- Needed: the large wheel of a servo's third gear, 30,000 a year. Heights are from its lower face.
- Driver: hardened steel pinion, 10 teeth, module 0.4, 20°, shift +0.4, at 9.2 mm centres. It reaches past this wheel both ways and pushes with 125 N. Reduction 3.6:1.
- It carries an 11-tooth pinion of module 0.5, pointing down. The pinion's end is turned to 5.9 mm over the tips and takes 0.84 N·m. The pinion has its own bore for the pin.
- On the side away from the driver, a turning shaft of 6.6 mm stands 11 mm from the axis. Keep at least 0.2 mm clear.
- A fixed collar lies above at 2.7, and a turning wheel below at -0.5.
- Runs in grease, in both directions

The 6.6 mm shaft sets the diameter. Thirty-six standard teeth would be 15.2 mm across and pass it by only 0.1 mm. A profile shift of -0.45 brings the tips in to 14.84 mm and the gap to 0.28 mm, and it suits the driver's +0.4 at 9.2 mm centres.

The wheel is a plain disc, 2.4 mm thick, which stays 0.3 mm under the collar. It is turned, broached, hobbed and case-hardened to run with a hardened pinion.

A broached star takes the carried pinion's 11 teeth, 0.02 mm tight over their tips. 0.84 N·m at 2.7 mm radius is 311 N, under 30 MPa on the flanks, so the drive doesn't rely on the press. The face where the pinion enters is countersunk to guide it in. There is no bearing bore, because the pinion passes right through.

The model, in CadQuery:

```python
"""Third wheel, drawn upside down: z = 0 is its upper face, and the carried pinion enters at z = 2.4, its lower face."""

import math
import cadquery as cq

WHEEL_3 = (0.4, 36, -0.45, 0.01)
PINION_3 = (0.5, 11, 0.45, 0.01)
PRESSURE_ANGLE = 20
FACE_3 = 2.4
STAR_3 = (4.9, 5.9)
PRESS = 0.02  # interference over the tips of the star; light, because it closes the pinion's bore
EDGE = 0.1


def polar(radius, degrees):
    return radius * math.cos(math.radians(degrees)), radius * math.sin(math.radians(degrees))


def tip_d(gear):
    module, teeth, shift, _ = gear
    return module * (teeth + 2 + 2 * shift)


def root_d(gear):
    module, teeth, shift, _ = gear
    return module * (teeth - 2.5 + 2 * shift)


def flank(gear, inner_d, outer_d):
    """An involute flank as (radius, degrees from the tooth's middle), from the root outward."""
    module, teeth, shift, thinning = gear
    alpha = math.radians(PRESSURE_ANGLE)
    base = module * teeth / 2 * math.cos(alpha)
    half = (math.pi / 2 + 2 * shift * math.tan(alpha) - thinning / module) / teeth + math.tan(alpha) - alpha
    radii = [(inner_d + (outer_d - inner_d) * k / 5) / 2 for k in range(6)]
    rolls = [math.sqrt(max((r / base) ** 2 - 1, 0)) for r in radii]
    return [(r, math.degrees(half - t + math.atan(t))) for r, t in zip(radii, rolls)]


def toothed(gear, inner_d=None, outer_d=None):
    """The outline of a spur gear, with a tooth on +x; its tips end just outside the blank."""
    side = flank(gear, inner_d or root_d(gear), outer_d or tip_d(gear) + 0.04)
    (root, root_half), (tip, tip_half), pitch = side[0], side[-1], 360 / gear[1]
    outline = cq.Workplane("XY").moveTo(*polar(root, -root_half))
    for middle in (k * pitch for k in range(gear[1])):
        outline = (
            outline
            .spline([polar(r, middle - a) for r, a in side[1:]], includeCurrent=True)
            .threePointArc(polar(tip, middle), polar(tip, middle + tip_half))
            .spline([polar(r, middle + a) for r, a in side[-2::-1]], includeCurrent=True)
            .threePointArc(polar(root, middle + pitch / 2), polar(root, middle + pitch - root_half))
        )
    return outline.close()


def wheel_rim(gear, face):
    tip = tip_d(gear)
    return [(tip - 2 * EDGE, 0), (tip, EDGE), (tip, face - EDGE), (tip - 2 * EDGE, face)]


def disc(gear, face):
    """A turned blank's section as (diameter, z) corners."""
    return [(0, 0), *wheel_rim(gear, face), (0, face)]


mouth = STAR_3[1] / 2 + EDGE
blank = (
    cq.Workplane("XZ")
    .polyline([(d / 2, z) for d, z in disc(WHEEL_3, FACE_3)])
    .close()
    .revolve(360, (0, 0, 0), (0, 1, 0))
)
countersink = cq.Workplane(obj=cq.Solid.makeCone(0, mouth, mouth, pnt=cq.Vector(0, 0, FACE_3 - mouth)))

result = (
    blank
    .cut(countersink)
    .intersect(toothed(WHEEL_3).extrude(FACE_3))
    .cut(toothed(PINION_3, STAR_3[0], STAR_3[1] - PRESS).extrude(FACE_3))
)
```
